- Job: the bottom of a driverless vehicle's welded frame. It carries the battery and ties the lower ends of the posts together.
- Datum: centre of the plate; x across, y along the vehicle.
- Battery: 22 kg, 420 x 250 mm, in the middle, with M5 fixing points at (±245, ±85).
- Eight 40 mm square posts stand on it at (230, -515), (-85, -515), (±305, ±160), (-230, 515) and (85, 515).
- Two complete wheel axles are lifted in from below at y = ±365. Each is 228 mm wide, but the one at y = 365 measures 232 mm over the flanges of its pivot bushes. Each reaches up to 357 mm from the centre line; its wheels run through the plate's level.
- Covers leave 797 x 1197 mm inside, with corners of 57 mm radius.
- Upright panels stand on it between the posts at y = -160 and y = 160.
- Brackets for the covers sit along all four edges, and a guard tube in each corner.
- Indoor use, dry floors. 120 a year.

The plate must be nearly as large as the covers allow, yet open where two axles pass. I cut it by laser from 5 mm mild steel, which welds to the posts and takes an M5 thread for the battery without nuts.

It measures 784 x 1184 mm with 52 mm corners, so 6.5 mm stays free to the covers' sides. Each axle opening is 732 x 236 mm: 9 mm beyond the axle's furthest point and 4 mm on each side of its width, or 2 mm where the bush flanges of the axle at y = 365 pass. That leaves a 26 mm rim along each side, enough to keep the edge in one piece and carry the covers' brackets.

Two windows of 150 x 190 mm lie under the battery, with a 40 mm web between them. The battery still rests on that web and on metal all round. With every opening cut, the plate weighs about 21 kg.

CAD program (build123d, mm):

```python
"""Floor plate."""

from collections import namedtuple
from functools import cache
from types import SimpleNamespace as Sizes
from build123d import *

WIDTH = 800
LENGTH = 1200
CORNER_R = 60
FLOOR_T = 5
FLOOR_INSET = 8
BATTERY = Sizes(size=(420, 250, 170), screws=(490, 170), foot=5)
AXLE_Y = -365
AXLE_OPENING = (732, 236)
PITCH = {3: 0.5, 4: 0.7, 5: 0.8, 6: 1, 8: 1.25, 10: 1.5, 12: 1, 20: 1.5, 22: 1}
DOWN = (0, 0, -1)
Bore = namedtuple("Bore", "at along d depth blind tap sink counter ream pitch", defaults=(False, 0, 0, None, False, 0))


def corners_of(w, h):
    return [(sx * w / 2, sy * h / 2) for sx, sy in ((1, 1), (-1, 1), (-1, -1), (1, -1))]


def opposed(points):
    """The points and their twins, half a turn round the middle of the vehicle."""
    return [*points, *((-x, -y) for x, y in points)]


def plain(points, z, along, d, depth, **more):
    return [Bore((x, y, z), along, d, depth, **more) for x, y in points]


def tapped(points, z, along, m, depth, blind=False, pitch=0):
    return plain(points, z, along, m, depth, tap=m, blind=blind, pitch=pitch or PITCH[m])


def outline(points, plane=Plane.XY):
    """A face through corner points; a third number rounds that corner."""
    with BuildSketch(plane, mode=Mode.PRIVATE) as sketch:
        with BuildLine():
            Polyline(*(p[:2] for p in points), close=True)
        make_face()
        for x, y, r in (p for p in points if len(p) > 2 and p[2]):
            fillet(sketch.vertices().sort_by_distance((x, y, 0))[0], r)
    return sketch.sketch


def section(points):
    """Half the section of a round piece, as (radius, z)."""
    return outline(points, Plane.XZ)


@cache
def drill_shape(d, depth, blind, tap, sink, counter):
    r, lead = d / 2, 1
    if counter:
        mouth = [(counter[0] / 2, -lead), (counter[0] / 2, counter[1]), (r, counter[1])]
    else:
        mouth = [(sink / 2, -lead), (sink / 2, 0), (r, sink / 2 - r)] if sink else [(r, -lead)]
    if not blind:
        end = [(r, depth + 0.01), (0, depth + 0.01)]
    else:
        core, more = ((d - PITCH[tap]) / 2, 3 * PITCH[tap]) if tap else (r, 0)
        end = [(r, depth), *([(core, depth), (core, depth + more)] if more else []), (0, depth + more + 0.6 * core)]
    return Solid.revolve(section([(0, -lead), *mouth, *end]).face(), 360, Axis.Z)


def drill(bores):
    add([drill_shape(*b[2:8]).moved(Plane(b.at, z_dir=b.along).location) for b in bores], mode=Mode.SUBTRACT)


def floor_bores():
    return tapped(corners_of(*BATTERY.screws), FLOOR_T, DOWN, 5, FLOOR_T)


with BuildPart() as plate:
    with BuildSketch():
        RectangleRounded(WIDTH - 2 * FLOOR_INSET, LENGTH - 2 * FLOOR_INSET, CORNER_R - FLOOR_INSET)
        with Locations(*opposed([(0, AXLE_Y)])):
            RectangleRounded(*AXLE_OPENING, 10, mode=Mode.SUBTRACT)
        with GridLocations(190, 1, 2, 1):
            RectangleRounded(150, 190, 20, mode=Mode.SUBTRACT)
    extrude(amount=FLOOR_T)
    drill(floor_bores())

result = plate.part
```
